This is the hollow shaft of a small stepper motor, at up to 115 °C and 600 rpm. From its rear end, two ball bearings (8 mm bore, 4 wide, inner rings 9.8 across) occupy 0 to 4 and 34.9 to 38.9 mm. Between them, from 7.1 to 33.5 mm, sit four toothed steel rings and two axially magnetised ring magnets; the steel rings have a 9.04 mm bore and a key 1.58 wide that reaches in to 4.04 mm from the axis. They run 0.07 mm from the stator. A plastic nut is moulded inside, centred at 16.4 mm, and must hold 140 N mm of torque and 133 N along the axis. A 4.76 mm screw passes right through, and a 5.6 mm rod enters from the front as far as 23.3 mm. Plan for 3,000 a year.

Steel would carry flux from one face of each magnet to the other, so the shaft is brass C360, which also turns and mills freely. The journals are 8.005 mm for a light press in the bearings, held to 0.025 mm in position so that both bearings run in line.

A 9.4 mm shoulder meets the rear bearing's inner ring without touching its shield. A 10.5 mm collar then locates the rings, which slide on from the front over a 9 mm seat. The keyway is 1.6 mm wide, and its floor at 4.02 mm from the axis lies just above the journal, so the cutter can run out at the front without marking it.

The 6.2 mm bore leaves 0.3 mm a side round the rod. Two slots, 5.5 × 2.4 mm, cross straight through the wall at 16.4 mm and make four windows that lock the moulded nut both ways.

CAD program (build123d, mm):

```python
"""Rotor shell. Hollow brass shaft."""

from build123d import *

LEAD_IN = 0.3
EDGE = 0.2
REAR_H = 6.4
SHEET = 0.35
STATOR_SHEETS = 89
STACK_L = STATOR_SHEETS * SHEET
MIDDLE_Z = REAR_H + STACK_L / 2
BEARING_W = 4
REAR_BEARING_Z = 1.7
FRONT_BEARING_Z = 36.6
CUP_SHEETS = 16
MAGNET_T = 2
CUP_L = CUP_SHEETS * SHEET
ROTOR_Z = MIDDLE_Z - 2 * CUP_L - MAGNET_T
SHELL_L = FRONT_BEARING_Z + BEARING_W - REAR_BEARING_Z
SHELL_D = 9
SHELL_BORE = 6.2
KEYWAY_W, KEYWAY_FLOOR, KEYWAY_OVER = 1.6, 4.02, 1  # its floor, from the axis, clears the journal; it runs on into the collar
JOURNAL_D = 8.005
SHOULDER_D = 9.4
SHOULDER_L = 0.8
SHELL_COLLAR_D = 10.5
NUT_Z = 12.6
NUT_L = 11
LUG_W = 2.4
LUG_L = 5.5
CUP_SEAT = ROTOR_Z - REAR_BEARING_Z  # along the shell
FRONT_SHOULDER = SHELL_L - BEARING_W
NUT_MIDDLE = NUT_Z + NUT_L / 2 - REAR_BEARING_Z
ON_FLOOR = (Align.CENTER, Align.CENTER, Align.MIN)


def half_section(*points):
    """The section of a turned shape, from (diameter, z) pairs."""
    return Plane.XZ * Face(Wire.make_polygon([(d / 2, z) for d, z in points]))


def rims(part, diameter, z):
    """The circular edges of that diameter at that height."""
    return [e for e in part.edges().filter_by(GeomType.CIRCLE) if abs(2 * e.radius - diameter) < 1e-3 and abs(e.arc_center.Z - z) < 1e-3]


def lug_slots(z):
    """Two slots straight through the shell, crossing at that height."""
    with BuildPart() as slots:
        with BuildSketch(Plane.YZ.shift_origin((0, 0, z)), Plane.XZ.shift_origin((0, 0, z))):
            SlotOverall(LUG_L, LUG_W, rotation=90)
        extrude(amount=SHELL_D, both=True)
    return slots.part


with BuildPart() as shell:
    Cylinder(JOURNAL_D / 2, SHELL_L, align=ON_FLOOR)
    revolve(half_section((0, BEARING_W), (SHOULDER_D, BEARING_W), (SHOULDER_D, BEARING_W + SHOULDER_L), (SHELL_COLLAR_D, BEARING_W + SHOULDER_L),
                         (SHELL_COLLAR_D, CUP_SEAT), (SHELL_D, CUP_SEAT), (SHELL_D, FRONT_SHOULDER), (0, FRONT_SHOULDER)), Axis.Z)
    chamfer(rims(shell, JOURNAL_D, 0) + rims(shell, JOURNAL_D, SHELL_L), LEAD_IN)
    chamfer(rims(shell, SHELL_D, FRONT_SHOULDER), EDGE)
    Hole(SHELL_BORE / 2)
    chamfer(rims(shell, SHELL_BORE, SHELL_L), LEAD_IN)
    with BuildSketch(Plane.YZ.offset(KEYWAY_FLOOR)):
        with Locations((0, CUP_SEAT - KEYWAY_OVER + SHELL_L / 2)):
            SlotOverall(SHELL_L, KEYWAY_W, rotation=90)
    extrude(amount=SHELL_D, mode=Mode.SUBTRACT)
    add(lug_slots(NUT_MIDDLE), mode=Mode.SUBTRACT)

result = shell.part
```
